Background: a scanner mast of 13 kg straddles a vehicle's cabinet. Each of its two feet is screwed from outside to a cabinet wall of 2 mm steel, which is too thin to hold it. The part sits behind the wall and backs up one foot.
Requirements, in mm from the lower front screw, y rearward and z up:
- Four M6 screws at (0, 0), (101, 0), (33, 102) and (101, 102). They reach 8 past the wall's inner face.
- The cabinet's back wall is at y 136.
- When a cart snatches, the mast puts 33 N m on each foot, in the plane of the wall.
- The mast comes off for transport; nobody can reach inside with a spanner.
- Dry; 60 a year.

One plate behind all four screws turns the thin wall into a firm seat, and threads in the plate do away with nuts inside. It is S235, so it can be welded to the wall and painted with it.

Turning by 33 N m loads the farthest screw, 78 mm from the pattern's middle, with about 33,000 × 78/18,100 = 142 N. M6 carries that easily. What matters is that the wall doesn't flex, so the plate is 6 mm thick, three times the wall. That also gives six turns of thread, and the screws pass right through.

The outline is a rectangle of 129 × 130 mm with 14 mm of rim around the screws. It ends 21 mm before the back wall. A 6 mm corner radius completes it.

The plate is laser-cut and tapped. Four M6 screws through the wall's holes hold it while it is welded, which brings the threads in line with them.

CAD program (build123d, mm):

```python
"""Mast pad, drawn lying down: x runs rearward and y up, and the lower front screw is at (197, 590)."""

from functools import cache
from build123d import *

MAST_T = 6
MAST_SCREWS = [(197, 590), (298, 590), (230, 692), (298, 692)]
MAST_PAD_RIM = 14


def holes(d, points):
    """Round holes in the open sketch."""
    with Locations(*points):
        Circle(d / 2, mode=Mode.SUBTRACT)


def between(u0, u1, v0, v1, mode=Mode.ADD, r=0):
    """A rectangle in the open sketch, by its edges."""
    with Locations(((u0 + u1) / 2, (v0 + v1) / 2)):
        if r:
            RectangleRounded(abs(u1 - u0), abs(v1 - v0), r, mode=mode)
        else:
            Rectangle(abs(u1 - u0), abs(v1 - v0), mode=mode)


@cache
def make_mast_pad():
    (y0, z0), (y1, z1) = MAST_SCREWS[0], MAST_SCREWS[-1]
    with BuildPart() as pad:
        with BuildSketch():
            between(y0 - MAST_PAD_RIM, y1 + MAST_PAD_RIM, z0 - MAST_PAD_RIM, z1 + MAST_PAD_RIM, r=6)
            holes(6, MAST_SCREWS)  # M6
        extrude(amount=MAST_T)
    return pad.part


result = make_mast_pad()
```
